Body of a hand-driven rotary stage, bolted to a bench at 10 to 40 °C; 300 a year. Table axis x=y=0, base z=0, mm; pairs are (y,z).
- Bench: sunk M6 cap screws, x ±30, y −49/56.
- Bearing Ø65, z 41–51, nipped 0.15 by a Ø82×3 plate: eight M3, radius 36, from 22.5°.
- Wheel Ø54, z 19.5–28.5, greased from the front.
- Bottom cover Ø82×5, clear of the bench: six M3, radius 36, from 10°; O-ring 62×1.5.
- Worm Ø18.5 along x at (33,24), ending x −13.5. Carrier Ø31.97 at (33,23), x 25–50.1, clamped 0.1 proud by a block: four M5, y −0.5/55.5, z 9/37.
- Index piece 27 wide, y −6, from x 43, z 44; M3 at (−3,48.5).
- M10×1 plugs, z 11: +x side y −20.5, front x 20.5.
- Clamp sleeve Ø10 from −x at (−19.5,13).
Loads at z 70: 500 N down or sideways, 200 N up.

Cast iron grows with temperature much as the steel bearing does, so the 65 mm seat keeps its fit. At 300 a year a pattern does not pay. The block, 100 x 120 x 54 mm, is milled from continuously cast bar; base and top are ground and it is nickel-plated with the fits masked.

A 58 mm chamber runs right through and leaves a 3.5 mm ledge under the bearing. The plate's recess is 3.15 mm deep, which leaves the ring 0.15 mm proud. The carrier's seat is 25 mm deep for its 25.1 mm length. Faces that set these nips are held to ±0.02 mm.

The cover's recess is 5.3 mm deep, so the cover stays 0.3 mm off the bench. The O-ring groove, 1.15 mm deep, squeezes the cord by 0.35 mm.

Grease has to climb from the front plug to the wheel, so that duct is drilled upward at 20° through the port's mouth. The carrier's bore keeps 3.7 mm of wall to the nearest bench screw's hole.

The part in OpenSCAD (millimetres):

```openscad
// Housing.

$fn = 96;
SMALL_FN = 32;  // for holes and corners up to 12 mm across
eps = 0.01;

function hole_circle(radius, count, start) =
    [for (k = [0 : count - 1]) let (a = start + 360 * k / count) [radius * cos(a), radius * sin(a)]];

RETAINER_NIP = 0.15;
WIDTH = 100;
LENGTH = 120;
HEIGHT = 54;
SIDE = WIDTH / 2;
FRONT = -56.5;
BACK = FRONT + LENGTH;
MIDDLE = FRONT + LENGTH / 2;
BOLT_X = 30;  // for ISO 4762 M6
BOLT_Y = 52.5;
BOLT_HEAD_D = 11;
BOLT_D = 6.6;
BOLT_SINK = 11;
BOLTS = [for (x = [-BOLT_X, BOLT_X], y = [-BOLT_Y, BOLT_Y]) [x, MIDDLE + y]];
CHAMBER_D = 58;  // rooms of wheel and worm
TUNNEL_D = 20;
TUNNEL_END = -15;
PORT_Z = 11;  // the front port greases the wheel's teeth, the side port is the vent and overflow
PORT_OFFSET = 20.5;
PORT_D = 10;  // M10x1, and the ducts on to the wheel chamber
PORT_DEPTH = 10;
DUCT_D = 4;
DUCT_END = 18;
FEED_Z = 9;  // the front duct is drilled upward through its port's mouth
FEED_RISE = 20;
FEED_LENGTH = 42;
M3 = 3;
M3_DEPTH = 6;
ROLLER_D = 65;
ROLLER_W = 10;
ROLLER_Z = 41;
ROLLER_TOP = ROLLER_Z + ROLLER_W;
RETAINER_T = 3;
RETAINER_SEAT_D = 82.5;
RETAINER_SCREWS = hole_circle(36, 8, 22.5);
COVER_SEAT_D = 82.5;
COVER_SEAT = 5.3;
COVER_SCREWS = hole_circle(36, 6, 10);
O_RING_BORE = 62;
O_RING_CORD = 1.5;
O_GROOVE_W = 2;
O_GROOVE_DEPTH = 1.15;
O_GROOVE_R = (O_RING_BORE + O_RING_CORD) / 2;
WORM_Y = 33;
WORM_Z = 24;
INDEX_Y = -6;
INDEX_W = 27;
INDEX_BACK = 43;
INDEX_CORNER = 3.5;
NOTCH_W = INDEX_W + 0.4;
NOTCH_DEPTH = 10;
INDEX_SCREW_Y = -3;
INDEX_SCREW_Z = 48.5;
BLOCK_W = 72;
BLOCK_Z = 23;
BLOCK_Y = BACK - BLOCK_W / 2;
BLOCK_SCREW_Y = 28;
BLOCK_SCREW_Z = 14;
BLOCK_SCREWS = [for (y = [-BLOCK_SCREW_Y, BLOCK_SCREW_Y], z = [-BLOCK_SCREW_Z, BLOCK_SCREW_Z])
    [BLOCK_Y + y, BLOCK_Z + z]];
M5 = 5;
M5_DEPTH = 10;
ECCENTRIC_D = 32;
ECCENTRIC_X = 25;
THROW = 1;
STUD_Y = -19.5;
STUD_Z = 13;
PUSHER_HOLE_D = 10.5;
COLLAR_W = 26;

// go down from z = 0
module holes(d, depth, places = [[0, 0]]) {
    translate([0, 0, -depth])
        linear_extrude(depth + eps)
            for (p = places)
                translate(p)
                    circle(d = d, $fn = d > 12 ? $fn : SMALL_FN);
}

// puts holes, placed by y and z, into a face that looks to +x
module from_right(x) {
    translate([x, 0, 0])
        rotate([90, 0, 90])
            children();
}

difference() {
    translate([-SIDE, FRONT, 0])
        cube([WIDTH, LENGTH, HEIGHT]);

    // wheel chamber, seats of bearing, retainer and cover, O-ring groove and mounting holes
    translate([0, 0, HEIGHT]) {
        holes(CHAMBER_D, HEIGHT + eps);
        holes(ROLLER_D, HEIGHT - ROLLER_Z);
        holes(RETAINER_SEAT_D, RETAINER_T + RETAINER_NIP);
    }
    mirror([0, 0, 1])
        holes(COVER_SEAT_D, COVER_SEAT);
    translate([0, 0, COVER_SEAT - eps])
        linear_extrude(O_GROOVE_DEPTH + eps)
            difference() {
                circle(O_GROOVE_R + O_GROOVE_W / 2);
                circle(O_GROOVE_R - O_GROOVE_W / 2);
            }
    translate([0, 0, HEIGHT]) {
        holes(BOLT_D, HEIGHT + eps, BOLTS);
        holes(BOLT_HEAD_D, BOLT_SINK, BOLTS);
    }

    // notch and thread for the index piece
    translate([SIDE, INDEX_Y, HEIGHT - NOTCH_DEPTH])
        linear_extrude(NOTCH_DEPTH + eps)
            offset(r = INDEX_CORNER, $fn = SMALL_FN)
                square([2 * (SIDE - INDEX_BACK - INDEX_CORNER), NOTCH_W - 2 * INDEX_CORNER], center = true);
    from_right(INDEX_BACK)
        holes(M3, M3_DEPTH, [[INDEX_SCREW_Y, INDEX_SCREW_Z]]);

    // worm tunnel, seat of the eccentric and threads for the block
    from_right(SIDE) {
        holes(TUNNEL_D, SIDE - TUNNEL_END, [[WORM_Y, WORM_Z]]);
        holes(ECCENTRIC_D, SIDE - ECCENTRIC_X, [[WORM_Y, WORM_Z - THROW]]);
        holes(M5, M5_DEPTH, BLOCK_SCREWS);
    }

    // grease ports
    from_right(SIDE) {
        holes(DUCT_D, SIDE - DUCT_END, [[-PORT_OFFSET, PORT_Z]]);
        holes(PORT_D, PORT_DEPTH, [[-PORT_OFFSET, PORT_Z]]);
    }
    translate([PORT_OFFSET, FRONT, PORT_Z])
        rotate([90, 0, 0])
            holes(PORT_D, PORT_DEPTH);
    translate([PORT_OFFSET, FRONT, FEED_Z])
        rotate([90 + FEED_RISE, 0, 0])
            holes(DUCT_D, FEED_LENGTH);

    // way in for the clamp sleeve
    translate([-SIDE, STUD_Y, STUD_Z])
        rotate([0, -90, 0])
            holes(PUSHER_HOLE_D, SIDE - COLLAR_W / 2);

    // threads for the screws of retainer and cover
    translate([0, 0, ROLLER_TOP - RETAINER_NIP])
        holes(M3, M3_DEPTH, RETAINER_SCREWS);
    translate([0, 0, COVER_SEAT])
        mirror([0, 0, 1])
            holes(M3, M3_DEPTH, COVER_SCREWS);
}
```
